Two cabinet doors close against this upright post, which must come off with simple tools so that wide shelves can pass; 1,200 are needed a year. Its front lies flush with the frame, and from that plane, the opening's centreline and its mid-height, the opening ends at ±232 mm, where a 3.5 mm sponge cord can close a small gap, the gaskets press 3.5 to 17.5 mm to each side, and 44 mm wide cleats with slots at ±215 mm offer their front faces 1.2 mm back. Behind the front sits a 45 mm wide strike, which passes on 150 N outward at mid-height when a latched door is pulled; the door cams move 23.2 to 26.2 mm back, and their cranks stay about 28 mm from the centreline.

A removable post has to be stiff by itself, since no weld ties it to the frame. I fold a channel 50 mm wide and 20 mm deep from 1.2 mm stainless 304. Between the cleats' slots, 150 N gives 150 x 430 / 4 = 16.1 N·m; on a section modulus of about 259 mm³ that is 62 MPa. A flat strip of the same sheet has only 12 mm³ and would fold.

The thickness brings the front flush when the post lies on its cleats. Inside, 45.2 mm stay flat between the bends, so cleats and strike both seat fully. The flanges end at least 3.2 mm short of the cams.

At 461 mm long, the post has 1.5 mm of room at each end to go in from the front, and the cord seals this gap. The front has no holes where the gaskets press, because its studs are welded on from behind.

The model, in CadQuery:

```python
"""Centre post."""

import cadquery as cq

WALL = 1.2
RETURN = 20
OPENING = 464
POST_W, POST_GAP = 50, 1.5  # the fitting gap at each end

length = OPENING - 2 * POST_GAP

inner = (
    cq.Workplane("XY", origin=(0, 0, WALL))
    .box(POST_W - 2 * WALL, length, RETURN - WALL, centered=(True, True, False))
    .edges("|Y and <Z")
    .fillet(WALL)
)

result = (
    cq.Workplane("XY")
    .box(POST_W, length, RETURN, centered=(True, True, False))
    .edges("|Y and <Z")
    .fillet(2 * WALL)
    .cut(inner)
)
```
